To set one lip of a slot die ahead of the other, operators change spacers between a fixed bar and the back of the upper half. For flush lips the space is 0.5 mm. The spacers stand in a slit 1 mm wide, whose floor is the datum; the bar's top is 23 above it, and the upper half's back face begins 5 above. M8 screws cross the slit 14 above the floor, in six groups 225 mm apart: two screws 112.5 apart that pull the upper half back towards the bar, and one midway that pushes it forward. Spacers must go in and out from above with the screws only slackened, and there is no room for fingers. Solvent is about. That makes 180 a year for the flush setting.

Since the screws stay in place, the shim has to drop over them. Three slots 9 mm wide, open at the bottom and 56.25 mm apart, clear the two pull screws and the push screw, and end around them at 14 mm height. Above the slots 4.5 mm of metal ties the shim together.

It is 140 mm long, so one shim serves one group and stays well clear of the next, and 23 mm high, level with the top of the bar. The pull screws clamp it over the 18 mm that bar and upper half share.

A half-round bite of 3 mm radius in each end lets a hooked feeler lift it out of the slit. Stainless 304 strip brings the 0.5 mm thickness from the rolling mill and doesn't rust in the wet. Laser cutting makes the same outline in other thicknesses for other offsets.

CAD program (build123d, mm):

```python
"""Offset shim, drawn lying flat: y is the height above the slit's floor, z the thickness."""

from build123d import *

PITCH = 37.5
CLEAR = {4: 4.5, 5: 6, 6: 6.6, 8: 9, 10: 11, 12: 13.5}  # clearance widths by screw size
LEDGE_Z = 51
BAR_H = 23
OFFSET_Z = 65
OFFSET_SHIM = 0.5
OFFSET_SHIM_L = 140
HOOK_R = 3


def row(count, pitch):
    return [(k - (count - 1) / 2) * pitch for k in range(count)]


with BuildPart() as shim:
    with BuildSketch():
        RectangleRounded(OFFSET_SHIM_L, BAR_H, 2, align=(Align.CENTER, Align.MIN))
        with GridLocations(1.5 * PITCH, 0, 3, 1):  # drops over two pull screws and a push screw
            SlotCenterToCenter(2 * (OFFSET_Z - LEDGE_Z), CLEAR[8], rotation=90, mode=Mode.SUBTRACT)
        with Locations([(x, OFFSET_Z - LEDGE_Z) for x in row(2, OFFSET_SHIM_L)]):  # a hooked feeler lifts it out
            Circle(HOOK_R, mode=Mode.SUBTRACT)
    extrude(amount=OFFSET_SHIM)

result = shim.part
```
